A robot's frame has an opening for its electronics, and this cover must close it against wood dust and carry everything inside; 1,500 are needed yearly. In mm on the frame's face (x, z), a 2 mm gasket lies on a land within x 106 to 350 and z 384 to 678, its corner at high x and low z cut off, with M6 threads at (330, 662), (230, 665), (130, 662), (122, 530), (122, 400), (222, 397), (336, 452) and (335, 560). Two circuit boards stand on M3 posts at x 149 and 199, z 432, 507 and 582, and at x 214 and 304, z 471, 538 and 605; a 120 g battery takes M3 screws at (194, 631) and (278, 631). Six keys with 6 mm plungers sit outside at x 174, z 457 to 557, under a guard with M4 screws at (174, 439) and (174, 575), and 16 mm vents snap in at (170, 614) and (302, 636).

Everything hangs on one flat piece, so boards, battery and keys can be built up on the bench and go in as a unit. Nothing here needs a bend.

It is 3 mm DC01 sheet, laser cut. That thickness gives an M3 thread six turns and an M4 thread four, enough for light boards and a guard, so no nuts or welded studs are needed. It also stays stiff between the frame's screws, which are up to about 132 mm apart and must press the gasket evenly.

The outline follows the land 2 mm inside its edge, with 22 mm corner radii. The holes are 6.6 mm for the M6 screws, 10 mm for the plungers, which leaves 2 mm all round, and 16 mm for the vents. Tumbling takes off the laser's burr before painting, as fitters handle the edges.

The part in CadQuery (millimetres):

```python
"""Board cover. Its x and y are the frame's x and z; its outside lies at z = 0, and z points into the frame."""

import math
import cadquery as cq

CLEAR = {3: 3.4, 4: 4.5, 5: 5.5, 6: 6.6, 8: 9, 10: 11, 12: 13.5, 16: 17.5}


def polar(radius, angle, about=(0, 0)):
    return about[0] + radius * math.cos(math.radians(angle)), about[1] + radius * math.sin(math.radians(angle))


def belt_arcs(circles):
    """Start, middle and end of each arc of a belt laid anticlockwise round circles (u, v, radius)."""
    leaves = [math.degrees(math.atan2(b[1] - a[1], b[0] - a[0]) - math.acos((a[2] - b[2]) / math.dist(a[:2], b[:2])))
              for a, b in zip(circles, circles[1:] + circles[:1])]
    return [[polar(c[2], leaves[k - 1] + share * ((leaves[k] - leaves[k - 1]) % 360), c) for share in (0, 0.5, 1)] for k, c in enumerate(circles)]


def belt(circles):
    """The sketch inside that belt."""
    arcs = belt_arcs(circles)
    sketch = cq.Workplane("XY").moveTo(*arcs[0][0])
    for arc, following in zip(arcs, arcs[1:] + arcs[:1]):
        sketch = sketch.threePointArc(arc[1], arc[2]).lineTo(*following[0])
    return sketch.close()


def plate(outline, thickness, *holes):
    """A flat piece with holes (diameter, places)."""
    piece = outline.extrude(thickness)
    for d, places in holes:
        piece = piece.pushPoints(places).circle(d / 2).cutBlind(thickness)
    return piece


BOARD_COVER = [(322, 654, 22), (138, 654, 22), (130, 408, 22), (218, 408, 22), (326, 458, 22)]
BOARD_COVER_SCREWS = [(330, 662), (130, 662), (122, 530), (122, 400), (222, 397), (336, 452), (335, 560), (230, 665)]
SHEET = 3
BRAKE_BOARD_AT, BRAKE_BOARD, MEASURING_BOARD_AT, MEASURING_BOARD = (174, 507), (60, 160), (259, 538), (100, 144)
BUTTONS = [(0, 20 * k - 50) for k in range(6)]
BATTERY_AT, BATTERY_SCREWS, VENTS = (236, 631), [(-42, 0), (42, 0)], [(170, 614), (302, 636)]
GUARD_SCREWS = [(0, -68), (0, 68)]


def shifted(places, by):
    return [(u + by[0], v + by[1]) for u, v in places]


def board_holes(size):
    return [(sx * (size[0] / 2 - 5), sy * (size[1] / 2 - 5)) for sx in (1, -1) for sy in (1, 0, -1)]


STANDOFFS = shifted(board_holes(BRAKE_BOARD), BRAKE_BOARD_AT) + shifted(board_holes(MEASURING_BOARD), MEASURING_BOARD_AT)

result = plate(
    belt(BOARD_COVER),
    SHEET,
    (CLEAR[6], BOARD_COVER_SCREWS),
    (10, shifted(BUTTONS, BRAKE_BOARD_AT)),
    (16, VENTS),
    (3, STANDOFFS + shifted(BATTERY_SCREWS, BATTERY_AT)),
    (4, shifted(GUARD_SCREWS, BRAKE_BOARD_AT)),
)
```
